Behind each digit of a prosthetic hand runs a chain of links through which a return spring, pulling up to 5 N, opens the joints. This is the link nearest the palm.

Datum: its palm-end pin. The second pin stands 33.85 mm away, parallel to the first. Both are plain steel, 2.5 x 10 mm, and must sit tight in this link, since everything else turns on them.

At the first pin, a strut 2.4 mm thick swings in the middle, and the spring's clevis straddles your link with 6.7 mm between its prongs. At the second pin, your link straddles the next one, which is 6.2 mm wide.

The chain lies open on the back of the finger and gets knocked against tables. Quantity: 100 a year.

The spring's pull is small; what matters is holding two pins for years in short prongs, and surviving knocks. Nylon would creep and let the pins go, so the link is milled from 6061 and anodised. Its eyes are reamed to 2.49 mm for the 2.5 mm pins.

The first end is a fork 6.2 mm wide outside, which leaves 0.25 mm a side inside the clevis. Its slot is 2.9 mm, again 0.25 mm a side round the strut, and each prong is 1.65 mm thick.

The other end widens to 10.6 mm, with a 6.7 mm slot for the next link. That makes its prongs 1.95 mm thick, and the 10 mm pin ends just below their faces.

Between the forks the bar is 4.2 mm wide and 3.2 mm high. It swells into eyes of 2.9 mm radius, so that about 1.65 mm of metal stands round each pin.

CAD program (CadQuery, mm):

```python
"""Rear link."""

import math
import cadquery as cq

GAP = 0.25
PIN_METAL = 2.49
LEAD_IN = 0.3
PIN_A = (2, -11.7)
PIN_B = (35.4, -17.2)
REAR_LINK = math.dist(PIN_A, PIN_B)
EYE = 2.9
LINK_HIGH = 3.2
LINK_KNEE = 56
LINK_TAPER = 5
STRUT_HALF, INNER_FORK, OUTER_FORK = 1.2, 3.1, 5.3


def outline(points, radius, half):
    """A polygon with rounded corners, extruded to both sides of the XY plane."""
    return cq.Workplane("XY").polyline(points).close().extrude(half, both=True).edges("|Z").fillet(radius)


def mirrored(half):
    """An outline that is symmetric about x, from its upper half."""
    return half + [(x, -y) for x, y in half[::-1]]


def pin_hole(x, d, half):
    """A hole across the digit, with a lead-in at each face."""
    r = d / 2
    return (
        cq.Workplane("XY")
        .polyline([
            (0, -half - LEAD_IN),
            (r + 2 * LEAD_IN, -half - LEAD_IN),
            (r, -half + LEAD_IN),
            (r, half - LEAD_IN),
            (r + 2 * LEAD_IN, half + LEAD_IN),
            (0, half + LEAD_IN),
        ])
        .close()
        .revolve(360, (0, 0, 0), (0, 1, 0))
        .translate((x, 0, 0))
    )


def link_side(length, high, eye):
    """A bar that swells into an eye at each end."""
    x, z = eye * math.cos(math.radians(LINK_KNEE)), eye * math.sin(math.radians(LINK_KNEE))
    return (
        cq.Workplane("XZ")
        .moveTo(x, z)
        .lineTo(LINK_TAPER, high / 2)
        .lineTo(length - LINK_TAPER, high / 2)
        .lineTo(length - x, z)
        .threePointArc((length + eye, 0), (length - x, -z))
        .lineTo(length - LINK_TAPER, -high / 2)
        .lineTo(LINK_TAPER, -high / 2)
        .lineTo(x, -z)
        .threePointArc((-eye, 0), (x, z))
        .close()
        .extrude(OUTER_FORK, both=True)
    )


def link_plan(length, waist, slot):
    """A narrow fork round a strut at its root, and a wide one at its end."""
    body = outline(mirrored([(-4, INNER_FORK), (5.5, INNER_FORK), (9, waist), (length - 9.5, waist), (length - 4.5, OUTER_FORK), (length + 4, OUTER_FORK)]), 0.9, EYE + 1)
    root_slot = cq.Workplane("XY").slot2D(13.2, 2 * (STRUT_HALF + GAP)).extrude(EYE + 2, both=True)
    end_slot = outline(mirrored([(length - 7.2, 1.3), (length - 3.8, slot), (length + 6, slot)]), 1.1, EYE + 2)
    return body.cut(root_slot).cut(end_slot)


REAR_FORKS = (REAR_LINK, 2.1, INNER_FORK + GAP)


def forked_link(length, waist, slot, root_hole):
    return (
        link_side(length, LINK_HIGH, EYE)
        .intersect(link_plan(length, waist, slot))
        .cut(pin_hole(0, root_hole, INNER_FORK))
        .cut(pin_hole(length, PIN_METAL, OUTER_FORK))
    )


result = forked_link(*REAR_FORKS, PIN_METAL)
```
